The pilot's camera on our spraying drone needs a mount under the nose. Take as datum the midpoint between two M3 screws, 40 mm apart across the machine, that come up through the flat underside of the deck.

The camera weighs 50 g. It must look forward, with its flat back upright 14 mm ahead of the screw line and the back's centre 38 mm below the deck. It has two M3 threads in its back, 36 mm apart on a level line through that centre. Its cable, 3.2 mm thick, leaves from the middle of the back.

Allow for 3 g in any direction, chemical mist and a daily rinse. Quantity: 3,000 a year.

Two flat faces at a right angle suggest one bent strip. I laser-cut it from 1.5 mm 5052-H32, which bends without cracking at a 2 mm inside radius, and anodise it. It needs no tool of its own.

The strip is 54 mm wide, enough for the 40 mm screw pitch with 7 mm from each hole's centre to the edge. The leg on the deck is 22 mm long and the upright one 48 mm, 10 mm past the camera's centre.

At 3 g the camera pushes with 1.5 N. At 38 mm that is 57 N mm, or about 3 MPa at the bend, so strength doesn't set the thickness. Stiffness does: the camera moves by about 0.05 mm under that push.

The four screw holes are 3.4 mm. A 12 mm hole between the camera's screws passes the cable, and the free corners are rounded to 3 mm.

The part in CadQuery (millimetres):

```python
"""Camera bracket, drawn upside down: z = 0 lies against the deck, +z points down and +y to the tail.

The origin is at the heel, 14 mm ahead of the midpoint between the deck screws.
"""

import cadquery as cq

END_WALL_SCREWS = (-75, -20, 20, 75)
M3_CLEAR = 3.4
BRACKET_T, BRACKET_R = 1.5, 2
CAMERA_DROP = 38
CAMERA_BRACKET = (54, 22, 48, [(x, 14, M3_CLEAR) for x in END_WALL_SCREWS[1:3]], [(-18, CAMERA_DROP, M3_CLEAR), (18, CAMERA_DROP, M3_CLEAR), (0, CAMERA_DROP, 12)])


def angle_bracket(width, base, upright, base_holes, upright_holes):
    """One bend: the base lies on z = 0 toward +y, the upright on y = 0."""
    t = BRACKET_T
    bracket = (
        cq.Workplane("YZ", origin=(-width / 2, 0, 0))
        .polyline([(0, 0), (base, 0), (base, t), (t, t), (t, upright), (0, upright)])
        .close()
        .extrude(width)
        .edges(cq.selectors.NearestToPointSelector((0, t, t)))
        .fillet(BRACKET_R)
        .edges(cq.selectors.NearestToPointSelector((0, 0, 0)))
        .fillet(BRACKET_R + t)
        .edges("(|Z and >Y) or (|Y and >Z)")
        .fillet(3)
    )
    for x, y, d in base_holes:
        bracket = bracket.cut(cq.Workplane("XY").center(x, y).circle(d / 2).extrude(t))
    for x, z, d in upright_holes:
        bracket = bracket.cut(cq.Workplane("XZ").center(x, z).circle(d / 2).extrude(-t))
    return bracket


result = angle_bracket(*CAMERA_BRACKET)
```
